- Covers the electrical box of a battery cart. The box stands under a hatch in the deck, so water can drip on it when the hatch is open.
- The box's rim is 860 × 532 over its outside and carries eight M6 threads: four at 260 pitch along each long side, the rows 512 apart.
- A foam gasket 6 mm thick lies on the rim. Spacers 10 across and 4 high at the screws limit its squeeze.
- 50 mm of height is free above the rim.
- Must come off with hand tools and be safe to handle.
- 20 a year.

Water that runs off a flat lid creeps back along its underside to the gasket. So all four edges are turned down 20 mm. With the lid 4 mm above the rim, they end 14 mm below it, and drips fall outside the foam.

The lid is 876 × 540 outside, which leaves 6 mm between edge and rim at the ends and 2 along the sides. Sheet of 2 mm S235 is enough, because the turned edges stiffen it between screws. That counts most at the short ends, where the screws are 512 apart and the foam still pushes back.

Laser cutting, four folds and four welded corners suit twenty a year with no tooling. Folds alone would leave a 5 mm square open at each corner: water that runs off there meets no turned edge and can creep to the foam, and the eight upright ends of the turned edges stay as the laser cut them, sharp to a hand. So the turned edges run on past the folds until they meet, and each corner is welded over the full 20 mm and ground smooth to the folds' 5 mm outside radius. It is welded inside as well as out, because that grinding would leave only 0.8 mm of an outside weld. Eight 6.6 mm holes match the rim. The lower edges are ground to a 0.5 mm bevel for the hands that lift it, then the lid is powder coated.

CAD program (build123d, mm):

```python
"""Box lid. Its edges are turned down on all four sides, so that water drips off outside the gasket; the corners are welded shut and ground round."""

from build123d import *

EDGE_BREAK = 0.5  # ground on the cut edges that a hand meets, before painting
CLEAR = {3: 3.4, 4: 4.5, 5: 5.5, 6: 6.6, 8: 9, 10: 11, 12: 13.5, 16: 17.5, 20: 22}
BOX_SIZE = (860, 480, 300)
BOX_T = 2
BOX_R = 3
BOX_LIP = 26
LID_PITCH = (260, 512)
LID_DROP = 20
LID_SIZE = (BOX_SIZE[0] + 16, BOX_SIZE[1] + 2 * BOX_LIP + 8)


def grid_of(dx, dy, nx=2, ny=2):
    return [((i - (nx - 1) / 2) * dx, (j - (ny - 1) / 2) * dy) for i in range(nx) for j in range(ny)]


LID_HOLES = grid_of(*LID_PITCH, 4)


def block(inset):
    """The lid's outside as a solid or, inset by the sheet's thickness, its inside. The welded corners are as round as the folds."""
    length, width = [side - 2 * inset for side in LID_SIZE]
    with BuildPart() as solid:
        with Locations((0, 0, BOX_T - inset)):
            Box(length, width, LID_DROP - inset, align=(Align.CENTER, Align.CENTER, Align.MAX))
        fillet(solid.edges().filter_by_position(Axis.Z, BOX_T - LID_DROP + 1, BOX_T + 1), BOX_R + BOX_T - inset)
    return solid.part


def holes(points, diameter, depth=None):
    """Through holes in the piece that is being built; with a depth, only that far each way."""
    with Locations(*points):
        Hole(diameter / 2, depth)


def break_edges(rims, edge):
    """Bevels cut edges of the piece that is being built; an edge of 0 leaves the blank as it is cut."""
    if edge:
        chamfer(rims, edge)


edge = EDGE_BREAK

with BuildPart() as lid:
    add(block(0))
    add(block(BOX_T), mode=Mode.SUBTRACT)
    break_edges(lid.edges().group_by(Axis.Z)[0], edge)
    holes(LID_HOLES, CLEAR[6])

result = lid.part
```
